This closes the front of the robot's speaker box, which is moulded in ABS, and must stay airtight for life. It also keeps three leads in place beside the box, so that they aren't pinched when the housing shuts.

Seen from the front, with the speaker's axis as datum: the box's rim is 1.57 mm wide. Outside, it follows a radius of 23.8 mm below and two lobes of 11.6 mm radius above, centred 16.5 mm to each side and 12.2 mm up, joined by tangents.

The leads pass at 29.3 right and 18.2 up (a bundle of 2.8 mm), 30.1 right and 8.6 up (one wire of 0.8 mm), and 23.8 right and 11.1 down (a bundle of 2.8 mm). They have plugs on both ends or are already bonded, so they can't be threaded. The speaker's wires leave through a rubber plug made for a 6 mm hole in a 2 mm wall, 15 mm below the axis. 20,000 a year.

Airtight for life on an ABS box means an ultrasonic weld, so the lid is ABS too, a 2 mm plate with the rim's outline.

A ridge runs round the middle of the rim, 0.8 mm wide and 0.35 mm high with a 90 degree edge. It concentrates the vibration, melts first and lets the lid down on the rim. Inside it a spigot 1.5 mm deep and 1.3 mm thick fits the box with 0.15 mm of play. It keeps the lid from wandering during the weld, and its chamfered edge leads it in.

Since the leads can't be threaded, they are slipped sideways into three open eyes on the lid's edge. Each has a 4.2 mm bore. The mouths for the two bundles are 2.2 mm wide, so a 2.8 mm bundle has to be pressed in and stays; the single wire has a mouth of 0.6 mm. That is 0.2 mm narrower than the wire, whose insulation gives as it is pressed in. Through a mouth of 1 mm, 0.2 mm wider than the wire, it could slip out again and be pinched as the housing shuts. The wire plug gets its 6 mm hole in the plate.

CAD program (CadQuery, mm):

```python
"""Speaker lid. Three open eyes keep the leads off the housing's seam. A ridge of 90 degrees round the middle of its rim starts the ultrasonic weld;
the lid is drawn as moulded, before that ridge melts and lets it down on the box."""

from math import acos, atan2, cos, degrees, radians, sin, tan
import cadquery as cq

INNER_WALL = 2.0
RIB = 1.3
DRAFT = 0.7
SLOPE = tan(radians(DRAFT))
PLAY = 0.15
BOX_R = 24.2
LOBE_X = 16.5
LOBE_R = 12
BOX_H = 30
BOX_WALL = 2.3
SPIGOT_H = 1.5
RIDGE_W, RIDGE_H = 0.8, 0.35
EXIT_AT = (0, -15)
EXIT_D = 6
KEEPER_BORE, KEEPERS = 4.2, {"lamp": (25, 2.2), "touch": (-15, 0.6), "port": (-25, 2.2)}  # each eye's angle on the lid's rim, and its mouth, narrower than the lead it keeps


def polar(r, angle):
    return cq.Vector(r * cos(radians(angle)), r * sin(radians(angle)), 0)


LOBE = cq.Vector(LOBE_X, BOX_R - LOBE_R, 0)
KEEPER_AT = {name: polar(BOX_R + KEEPER_BORE / 2, angle) if name == "port" else LOBE + polar(LOBE_R + KEEPER_BORE / 2, angle) for name, (angle, _) in KEEPERS.items()}


def box_section(inside):
    """The chamber's outline, so far inside its skin: round below, with two lobes above."""
    tangent = degrees(atan2(LOBE.y, LOBE.x) - acos(LOBE.y / LOBE.Length))
    top = BOX_R - inside
    low = polar(top, tangent)
    high = LOBE + polar(LOBE_R - inside, tangent)
    middle = LOBE + polar(LOBE_R - inside, (90 + tangent) / 2)
    return (
        cq.Workplane("XY")
        .moveTo(-low.x, low.y)
        .threePointArc((0, -top), (low.x, low.y))
        .lineTo(high.x, high.y)
        .threePointArc((middle.x, middle.y), (LOBE_X, top))
        .lineTo(-LOBE_X, top)
        .threePointArc((-middle.x, middle.y), (-high.x, high.y))
        .close()
    )


spigot = BOX_WALL - (BOX_H - SPIGOT_H) * SLOPE + PLAY

lid = box_section(BOX_H * SLOPE).extrude(INNER_WALL)
for name, (angle, mouth) in KEEPERS.items():
    eye = cq.Plane(origin=KEEPER_AT[name], xDir=polar(1, angle), normal=(0, 0, 1))
    lid = (
        lid.union(cq.Workplane(eye).circle(KEEPER_BORE / 2 + RIB).extrude(INNER_WALL))
        .cut(cq.Workplane(eye).circle(KEEPER_BORE / 2).extrude(INNER_WALL))
        .cut(cq.Workplane(eye).center(KEEPER_BORE / 2, 0).rect(KEEPER_BORE, mouth).extrude(INNER_WALL))
    )

ridge = (
    box_section((BOX_WALL - RIDGE_W) / 2)
    .extrude(-RIDGE_H, taper=45)
    .cut(box_section((BOX_WALL + RIDGE_W) / 2).extrude(-RIDGE_H, taper=-45))
)
rim = (
    box_section(spigot)
    .extrude(-SPIGOT_H)
    .faces("<Z")
    .edges()
    .chamfer(0.3)
    .cut(box_section(spigot + RIB).extrude(-SPIGOT_H))
)
lid = (
    lid.union(ridge)
    .union(rim)
    .cut(cq.Workplane("XY").center(*EXIT_AT).circle(EXIT_D / 2).extrude(INNER_WALL))
)

result = lid
```
